4,000 a year are needed of the part that hinges an awning's front rail to the end of a folding arm.

Datum: the hinge pin's axis, at mid-height.
- Pin: 15.97 mm, with a head above and a clip below, gripping 74.6 mm.
- Arm end on the pin: 49.5 mm high over its bushes, 42 mm wide, rounded 21 mm behind the pin. From 36 mm off the pin the arm is 74 mm high and 50 mm wide. It swings from lying along the rail, toward the awning's middle, to 82 degrees away from it.
- Rail: a flat seat 36 mm from the pin and parallel to it. A slot along the seat, level with the datum, holds M10 bolt heads; bolts can stand anywhere along it. A 2 mm high ledge runs along the seat 37.3 mm above the slot's centre.
- The nut and its 20 mm washer must be reachable with the arm in place.
- Load: 380 N of cloth pull, about 220 N downward, and 41 Nm trying to roll the rail about its length.
- Outdoor use, salt air.

Seen from the end, this is a simple fork, the same all along. So it is a slice of extruded 6061-T6 profile, 71 mm long, drilled twice and powder-coated. The pin's hole is reamed to 16 mm through both lugs and plugged during coating: the pin has only 0.03 mm of play, and the coat would take about 0.15 mm off the hole.

The lugs are 50.4 mm apart, 0.9 mm more than the arm end, and 74 mm over the outside to suit the pin's grip. That makes each lug 11.8 mm thick. The base is 10 mm thick and starts 26 mm from the pin, so the arm's 21 mm nose turns freely.

One bolt is enough, because the base's upper edge lies 0.3 mm from the rail's ledge and can't turn far. 41 Nm over the base's 37 mm half-height loads the bolt with about 1.1 kN. The bolt hole is 33 mm to the side that the arm never swings to. There the washer clears the arm end by 2 mm. The slice therefore reaches 46 mm from the pin on that side and only 25 mm on the other.

The part in CadQuery (millimetres):

```python
"""Rail connector."""

import cadquery as cq

pin_d = 16
fork_h = 74
fork_gap = 50.4
base_gap = 26
connector_base, connector_from, connector_to, connector_bolt, connector_hole = 10, -46, 25, -33, 10.5


def make_clevis(base, half, reach, start, stop):
    """A slice of a forked profile, about its hinge pin at the origin; the base lies toward -x."""
    pin_hole = cq.Workplane("XY").circle(pin_d / 2).extrude(fork_h, both=True)
    return (
        cq.Workplane("XZ")
        .workplane(offset=start)
        .polyline([
            (-base_gap - base, -half),
            (reach, -half),
            (reach, -fork_gap / 2),
            (-base_gap, -fork_gap / 2),
            (-base_gap, fork_gap / 2),
            (reach, fork_gap / 2),
            (reach, half),
            (-base_gap - base, half),
        ])
        .close()
        .extrude(stop - start)
        .edges("|Y")
        .fillet(1)
        .cut(pin_hole)
    )


bolt_hole = (
    cq.Workplane("YZ", origin=(-base_gap - connector_base, -connector_bolt, 0))
    .circle(connector_hole / 2)
    .extrude(connector_base + 1)
)

result = make_clevis(connector_base, fork_h / 2, 16, connector_from, connector_to).cut(bolt_hole)
```
